A robot's hand swings between two cheeks. A reducer drives it on one side; on the other, this part joins the hand to a ball bearing and lets the motor's cables through. Datum: the middle plane between the cheeks, measured outward along the swing axis.

- Hand: flat face at 55 mm, about 92 mm across, with a 58 mm bore 28 mm deep and six M5 threads on a 69 mm circle.
- Ball bearing 80 × 100 × 10 mm. Its outer face must lie at 84 mm, and its outer ring slides in the cheek.
- A loose ring between the hand's face and the bearing's inner ring stops the bearing from moving inward.
- The cheek and the reducer fix the axis. The hand's own bore may be 0.1 mm off it.
- Load: 1.5 kN radial, no torque.
- Two cables, 6 and 5 mm, and their plugs' contacts pass through the middle.
- 200 a year.

Two things want to centre this part: the bearing and the hand's bore. Only one may, or the bearing is forced. I let the bearing do it.

The journal is 80.01 mm, a light press fit for the inner ring, and runs from 55 to 84 mm. There an 85 mm collar, 5 mm thick, stops the bearing's outer side. The pilot that enters the hand is only 57.6 mm in its 58 mm bore. With 5.5 mm holes for the M5 screws, the part can settle in the bearing before it is tightened.

Six holes on the 69 mm circle run right through, so the screws go in from outside. Their heads lie on the collar's face. They carry the 1.5 kN by friction.

A 44 mm bore passes the cables, with both mouths bevelled so that no edge rubs them.

Everything is round about one axis, so it is turned from C45 and the holes are drilled. The steel gives the bearing a firm seat.

The model, in CadQuery:

```python
"""J5 trunnion."""

import cadquery as cq

CLEAR = {3: 3.4, 4: 4.5, 5: 5.5, 6: 6.6, 8: 9, 10: 11, 12: 13.5, 16: 17.5}

J5_FACE = 84
BEARING = (80, 100, 10)  # 6816
JOURNAL_R = (BEARING[0] + 0.01) / 2  # k5: the inner ring is pressed up to its shoulder
HUB_Y = 55
HUB_WAY = 58
TRUNNION_BORE = 44
TRUNNION_COLLAR_D = 85
TRUNNION_END, TRUNNION_PILOT = J5_FACE + 5, (HUB_WAY - 0.4) / 2  # the pilot is loose: the trunnion finds its place in the bearing before its screws are tightened
TRUNNION = [
    (TRUNNION_BORE / 2 + 1.5, HUB_Y - 4),
    (TRUNNION_PILOT - 0.8, HUB_Y - 4),
    (TRUNNION_PILOT, HUB_Y - 3.2),
    (TRUNNION_PILOT, HUB_Y),
    (JOURNAL_R - 0.8, HUB_Y),
    (JOURNAL_R, HUB_Y + 0.8),
    (JOURNAL_R, J5_FACE),
    (TRUNNION_COLLAR_D / 2, J5_FACE),
    (TRUNNION_COLLAR_D / 2, TRUNNION_END),
    (TRUNNION_BORE / 2 + 1.5, TRUNNION_END),
    (TRUNNION_BORE / 2, TRUNNION_END - 1.5),
    (TRUNNION_BORE / 2, HUB_Y - 2.5),
]

trunnion = (
    cq.Workplane("XZ")
    .polyline(TRUNNION)
    .close()
    .revolve(360, (0, 0, 0), (0, 1, 0))
    .faces(">Z")
    .workplane(origin=(0, 0, TRUNNION_END))
    .polarArray(69 / 2, 0, 360, 6)
    .hole(CLEAR[5], TRUNNION_END - HUB_Y)
)

result = trunnion
```
